- Holds an angled cable plug in its socket on a robot arm's wrist, where the lead flexes as joints turn up to ±180°.
- Datum: the middle of the socket, on the outer face of two metal posts beside it; y runs the way the lead leaves.
- Posts: 26 mm across both, with a 14 mm slot between. Each has an M2 thread right through it, at 10.5 from the middle; behind it, 4.7 below the posts' outer face, lies the case of the motor that has the socket.
- Plug: without a latch, 13 wide and 6 high above the posts, from y = -4 to y = 8. Two cores of 3.6 mm leave it side by side.
- The plug must come out with a small hex key.
- Dry indoor air. 1,800 a year.

The plug has no latch of its own, so a flexing lead could work it out. The clip is a small hood: its roof lies 6 mm above the posts, right on the plug's back, and its walls leave 0.2 mm each side. It runs on to y = 15, 7 mm past the plug, which limits the lead's bend at the plug's end but does not prevent it: the two cores, 7.2 mm across, have 3.1 mm to each side in there, enough for about 24°, and the hood is open below.

Two feet, 2 mm thick, take M2 × 6 screws, which leaves 4 mm of thread in the posts and 0.7 mm to the motor's case behind them; longer screws would press on it. The walls are 1.6 mm; walls of 2 mm would foul the screw heads, which clear these by only 0.3 mm.

ABS printed on the roof gives a clean inside, with supports only under the feet. The piece is small enough to print by the plateful.

The part in FreeCAD (millimetres):

```python
"""Plug clip."""

import FreeCAD as App
import Part
from FreeCAD import Vector

CLEAR = {2: 2.4, 3: 3.4, 4: 4.5}
SMALL_SOCKET = 5.5  # the socket's middle, from the back of its motor; CLIP_L runs from that back to the clip's front
NOSE_W = 13
PLUG_T = 6
PLUG_BACK = 4
CLIP_WALL, CLIP_L, CLIP_FOOT, CLIP_SCREW = 1.6, 20.5, 2, 10.5
LUG_W = 26


def prism(x0, x1, y0, y1, z0, z1, r=0):
    box = Part.makeBox(x1 - x0, y1 - y0, z1 - z0, Vector(x0, y0, z0))
    if r:
        upright = [e for e in box.Edges if abs(e.Vertexes[0].Z - e.Vertexes[1].Z) > 0.001]
        box = box.makeFillet(r, upright)
    return box


def bores(points, d, z0, z1):
    return [Part.makeCylinder(d / 2, z1 - z0, Vector(x, y, z0)) for x, y in points]


inner, front = NOSE_W / 2 + 0.2, CLIP_L - SMALL_SOCKET
clip = prism(-inner - CLIP_WALL, inner + CLIP_WALL, -PLUG_BACK - 0.2 - CLIP_WALL, front, 0, PLUG_T + CLIP_WALL, 1)
clip = clip.fuse(prism(-LUG_W / 2 - 0.5, LUG_W / 2 + 0.5, -PLUG_BACK, PLUG_BACK, 0, CLIP_FOOT, 2.5)).removeSplitter()
clip = clip.cut(prism(-inner, inner, -PLUG_BACK - 0.2, front, 0, PLUG_T))
clip = clip.cut(bores([(CLIP_SCREW, 0), (-CLIP_SCREW, 0)], CLEAR[2], 0, CLIP_FOOT))

result = clip.removeSplitter()
Part.show(result)
```
